This part holds the still half of a drone's lift motor and the bearings of its rotor. Heights are in mm from the lid on which it stands.

The lid offers four M4 screws from below, on a 22 mm radius at 45°. The stator, bore 44.06, outside 96, stands from 14 to 34, with winding heads 3 beyond each end. Two 6002 bearings (15 × 32 × 9) sit at 8 to 17 and 27 to 36. The lower one takes the rotor's lift, up to 260 N upward. The upper one must slide on a wave washer 1.6 high beneath it. A spacer 19 across turns between them. The rotor's ring spins outside, bore 101.4, starting at height 10. Torque on the stator peaks at 11 N m. The windings need cooling air from below, and three 4 mm leads must get out there. Yearly quantity: 600.

Everything here is concentric, so I turn it from a 6061 slug in two chuckings and mill only the vents and screw holes.

A 44 mm hub carries the bonded stator, which rests on a 50 mm shoulder at height 14. Inside, a 28 mm land separates the bearing seats. Lift pushes the lower bearing up against that land, so the load goes into solid metal; its seat is 31.99 mm, a press fit. The upper seat is 32.01 mm, so that ring slides, and it is 1.6 mm deeper than the bearing for the wave washer.

A 56 mm foot stands on the lid with four tapped M4 holes. From there the underside rises to a 100 mm rim only 2 mm thick, which stays below the spinning ring. Six curved vents, 14 mm wide on a 38 mm radius, let air in and the leads out.

CAD program (FreeCAD, mm):

```python
"""Motor base."""

import math

import FreeCAD as App
import Part
from FreeCAD import Vector

LEAD_IN = 0.5  # chamfer at the mouths of bores
PITCH = {3: 0.5, 4: 0.7, 5: 0.8, 6: 1}  # ISO 261 coarse threads
BASE_FOOT_D, BASE_D, BASE_H, BASE_RIM = 56, 100, 9, 2
BASE_HUB_D, BASE_SHOULDER_D, BASE_SCREW_R, BASE_VENT_R, BASE_VENT_W, BASE_VENT_ARC = 44, 50, 22, 38, 14, 26
STATOR_Z = 14
BEARING_W = 9
BEARING_Z = (8, 27)
BEARING_SEAT_D = (31.99, 32.01)
BEARING_SHOULDER_D = 28
WAVE_H = 1.6
HUB_TOP = BEARING_Z[1] + BEARING_W
UP, DOWN = Vector(0, 0, 1), Vector(0, 0, -1)


def sin(degrees):
    return math.sin(math.radians(degrees))


def cos(degrees):
    return math.cos(math.radians(degrees))


def polar(radius, angle, across=0):
    return Vector(radius * cos(angle) - across * sin(angle), radius * sin(angle) + across * cos(angle), 0)


def turn(*profile):
    """Revolves a profile of (radius, z) points about z."""
    points = [Vector(r, 0, z) for r, z in profile]
    section = Part.Face(Part.makePolygon(points + points[:1]))
    return section.revolve(Vector(0, 0, 0), UP, 360)


def tap(at, way, d, depth):
    """A blind tapped hole with its deeper core hole."""
    thread = Part.makeCylinder(d / 2, depth, at, way)
    core = Part.makeCylinder((d - PITCH[d]) / 2, depth + 2 * PITCH[d], at, way)
    return thread.fuse(core)


def bore(at, way, d, depth):
    """A bore with its lead-in."""
    seat = Part.makeCylinder(d / 2, depth, at, way)
    lead_in = Part.makeCone(d / 2 + LEAD_IN, d / 2, LEAD_IN, at, way)
    return seat.fuse(lead_in)


def vent(angle):
    """An arc slot with round ends, centred on angle."""
    start, end = angle - BASE_VENT_ARC / 2, angle + BASE_VENT_ARC / 2
    half = BASE_VENT_W / 2
    inner, outer = BASE_VENT_R - half, BASE_VENT_R + half
    arcs = [
        Part.Arc(polar(outer, start), polar(outer, angle), polar(outer, end)),
        Part.Arc(polar(outer, end), polar(BASE_VENT_R, end, half), polar(inner, end)),
        Part.Arc(polar(inner, end), polar(inner, angle), polar(inner, start)),
        Part.Arc(polar(inner, start), polar(BASE_VENT_R, start, -half), polar(outer, start)),
    ]
    profile = Part.Face(Part.Wire([arc.toShape() for arc in arcs]))
    return profile.extrude(Vector(0, 0, BASE_H))


BASE_SCREWS = [polar(BASE_SCREW_R, angle) for angle in range(45, 360, 90)]
BASE_VENT_ANGLES = range(0, 360, 60)

land, hub = BEARING_SHOULDER_D / 2, BASE_HUB_D / 2
base = turn((land, 0), (BASE_FOOT_D / 2, 0), (BASE_D / 2, BASE_H - BASE_RIM), (BASE_D / 2, BASE_H), (BASE_SHOULDER_D / 2, BASE_H), (BASE_SHOULDER_D / 2, STATOR_Z),
            (hub, STATOR_Z), (hub, HUB_TOP - LEAD_IN), (hub - LEAD_IN, HUB_TOP), (land, HUB_TOP))
base = base.cut(bore(Vector(0, 0, 0), UP, BEARING_SEAT_D[0], BEARING_Z[0] + BEARING_W))
base = base.cut(bore(Vector(0, 0, HUB_TOP), DOWN, BEARING_SEAT_D[1], BEARING_W + WAVE_H))
for angle in BASE_VENT_ANGLES:
    base = base.cut(vent(angle))
for screw in BASE_SCREWS:
    base = base.cut(tap(screw, UP, 4, 7.5))

result = base.removeSplitter()
Part.show(result)
```
